- Side wall of a toy racing quadcopter's body. It ties bottom plate, battery tray, nose and tail together, and should look like an open racing frame.
- Datum: y rearward from the craft's middle, z up from the ground. The plate's inner face lies 15.3 mm from the centre plane.
- Bosses for 1.7 × 5 mm screws at (y, z): (−34, 22), (19, 22), (−30, 51.4), (15, 51.4), (−60.5, 62.6), (54, 63.3).
- Two keys on the bottom plate, 2 × 1.8 mm and 0.6 mm proud, at y = −25.85 and 10.85, z = 25.2.
- The bottom plate, from z = 19.7 to 21.5, steps further out ahead of y = −36.5 and behind y = 21.5. Above it the hubs do so ahead of y = −37 and behind y = 22, up to z = 31.5.
- The canopy's inside is 16.6 mm from the centre plane.
- Fingers must reach a battery plug at y = 40, z = 48 to 56, and the cell's rear end at y = 35, z = 40 to 51.
- Load: about 6 N down from the tray in a hard landing.
- 60,000 a year; one version for both sides.

One version for both sides means a flat plate with nothing on either face. The canopy leaves 1.3 mm, so I make it 1.2 mm thick, in ABS, from a simple two-plate mould.

The outline follows the six screws. Its lower part fits between the steps of the bottom plate with 0.2 mm at each end. Behind y = 17.3 the plate leaves the lower body and climbs to the tail as a narrow arm, whose lower edge is above z = 60 at the plug. That opens the bay for finger and thumb.

A slot 39 × 2 mm sits over the two keys. The keys sit at its ends and carry the plate's weight while the screws go in.

The middle is a lattice round y = −7.5, z = 43: an arrow-ended window, four angled ones, and slots above and below. It gives the racing look. The screw holes are 1.9 mm for 1.7 mm screws.

The model, in build123d:

```python
"""Side plate. Flat, with the craft's y and z as its x and y; the same piece serves both sides."""

from build123d import *

CLEAR_D = 1.9
BASE_Z = 19.7
PLATE_T = 1.2
LATTICE_Y, LATTICE_Z = -7.5, 43
LOW_SCREWS, TRAY_SCREWS = [(-34, 22), (19, 22)], [(-30, 51.4), (15, 51.4)]
NOSE_SCREW, TAIL_SCREW = (-60.5, 62.6), (54, 63.3)
PLATE_SCREWS = [*LOW_SCREWS, *TRAY_SCREWS, NOSE_SCREW, TAIL_SCREW]
PLATE_OUTLINE = [(-36.3, BASE_Z), (21.3, BASE_Z), (21.3, 24), (17.3, 27.5), (17.3, 48.5), (33, 58), (38, 60.5), (56.5, 60.8), (56.5, 65.5), (35, 66), (17, 57.5), (-30, 57.5),
                 (-42, 70.6), (-46, 70.2), (-52, 67.5), (-63, 68), (-66, 63), (-64, 58.3), (-55, 57), (-32.3, 46.3), (-32.3, 27.5), (-36.3, 24)]
ARROW = [(0, 3), (10.6, 3), (10.6, 4.4), (14.2, 0)]  # a quarter of the middle window
SIDE_WINDOW = [(11.6, 7.4), (21, 7.4), (21, 2), (16.3, 2)]
LATTICE_SLOT, LATTICE_SLOT_Z = (17, 5.2), 8.6
SLIT, SLIT_AT = (4.2, 1.1), (15, 12)
LONG_SLOT, LONG_SLOT_Z = (39, 2), 25.2


def across(half):
    """A whole outline from its right half."""
    return [*half, *((-x, y) for x, y in reversed(half) if x)]


def outline(points, plane=Plane.XY, inset=0.0, r=0.0):
    """A sketch of a polygon on a plane, set in by a wall and with its corners rounded."""
    area = sum(a[0] * b[1] - a[1] * b[0] for a, b in zip(points, [*points[1:], points[0]]))
    with BuildSketch(plane) as sketch:
        Polygon(*(points if area > 0 else points[::-1]), align=None)
        if inset:
            offset(amount=-inset, kind=Kind.INTERSECTION)
        if r:
            fillet(sketch.vertices(), r)
    return sketch.sketch


quarters = [(a, b) for a in (1, -1) for b in (1, -1)]
with BuildPart() as plate:
    extrude(outline(PLATE_OUTLINE, r=1.8), PLATE_T)
    arrow = across([*ARROW[1:], *((x, -y) for x, y in ARROW[-2:0:-1])])
    extrude(outline([(LATTICE_Y + x, LATTICE_Z + y) for x, y in arrow]), PLATE_T, mode=Mode.SUBTRACT)
    for a, b in quarters:
        extrude(outline([(LATTICE_Y + a * x, LATTICE_Z + b * y) for x, y in SIDE_WINDOW], r=0.9), PLATE_T, mode=Mode.SUBTRACT)
    with BuildSketch():
        with Locations((LATTICE_Y, LATTICE_Z)):
            with GridLocations(0, 2 * LATTICE_SLOT_Z, 1, 2):
                RectangleRounded(*LATTICE_SLOT, 1.2)
            with GridLocations(2 * SLIT_AT[0], 2 * SLIT_AT[1], 2, 2):
                SlotOverall(*SLIT)
        with Locations((LATTICE_Y, LONG_SLOT_Z)):
            RectangleRounded(*LONG_SLOT, 0.3)
        with Locations(*PLATE_SCREWS):
            Circle(CLEAR_D / 2)
    extrude(amount=PLATE_T, mode=Mode.SUBTRACT)

result = plate.part
```
